An underwater drone's thrusters each end in a flat pad, and this part carries that pad between the vehicle's two decks. The datum is the pad's centre on its face, with y up and x level.

- Pad: 28 mm square, four M3 threads 6 mm deep on a 19 mm square. The thruster's axis lies 53 mm in front of it.
- Decks: the upper one's underside is at y = 35, the lower one's top at y = -19. Each is 3 mm thick, with two 5.8 mm holes for M5 at x = ±17, 5 mm behind the pad's face.
- Load: 40 N along the thruster's axis, either way, level on some thrusters and upright on others.
- It also holds the two decks apart and ties them together.
- Sea water to 100 m.
- 80 a year, one design for every position.

The decks' faces fix the height at 35 + 19 = 54 mm, and the screw line 5 mm behind the pad suggests a flat bar 10 mm thick, with the M5 threads in the middle of its edges. That leaves 2.5 mm of metal on each side of a thread. I mill 6061-T6 bar to length, tap it and anodise it; a bent bracket would give the decks no such broad seat.

The thrust acts 53 mm from the pad, so it loads the pad screws with 40 x 53 / 19 = 112 N a pair, which is little for M3. The edge threads are 16 mm deep. The lower ones run up beside the pad's holes, but at x = ±17 they pass them with about 3 mm between. A width of 50 mm leaves 8 mm outside each thread's centre. The M3 holes are plain 3.4 mm, and an 8 mm hole goes through the middle.

The model, in FreeCAD:

```python
"""Thruster plate."""

import FreeCAD as App
import Part
from FreeCAD import Vector

PITCH = {3: 0.5, 4: 0.7, 5: 0.8, 6: 1, 10: 1.5, 16: 1.5, 20: 1.5, 32: 1.5}
CLEAR = {3: 3.4, 4: 4.5, 5: 5.5}
TAP_RUNOUT = 3  # tap drill beyond the thread
FRAME_THREAD = 16  # depth of the frame's M5 threads
PAD_PITCH = 19
THRUSTER_Z = -38
PLATE_W, PLATE_T, PLATE_SCREWS, PLATE_EYE = 50, 10, 34, 8
DECK_T, GAP = 3, 54
GAP_Z0, GAP_Z1 = -DECK_T - GAP, -DECK_T


def bore(d, depth, pos, direction):
    return Part.makeCylinder(d / 2, depth, pos, direction)


def tapped(d, depth, pos, direction, runout=TAP_RUNOUT):
    return [
        bore(d, depth, pos, direction),
        bore(d - PITCH[d], depth + runout, pos, direction),
    ]


plate = Part.makeBox(PLATE_W, GAP, PLATE_T, Vector(-PLATE_W / 2, GAP_Z0 - THRUSTER_Z, 0))

holes = []
for x in (-PAD_PITCH / 2, PAD_PITCH / 2):
    for y in (-PAD_PITCH / 2, PAD_PITCH / 2):
        holes.append(bore(CLEAR[3], PLATE_T, Vector(x, y, 0), Vector(0, 0, 1)))
holes.append(bore(PLATE_EYE, PLATE_T, Vector(0, 0, 0), Vector(0, 0, 1)))
for z, way in ((GAP_Z1, 1), (GAP_Z0, -1)):
    for x in (-PLATE_SCREWS / 2, PLATE_SCREWS / 2):
        holes += tapped(5, FRAME_THREAD, Vector(x, z - THRUSTER_Z, PLATE_T / 2), Vector(0, -way, 0))

for hole in holes:
    plate = plate.cut(hole)

result = plate.removeSplitter()
Part.show(result)
```
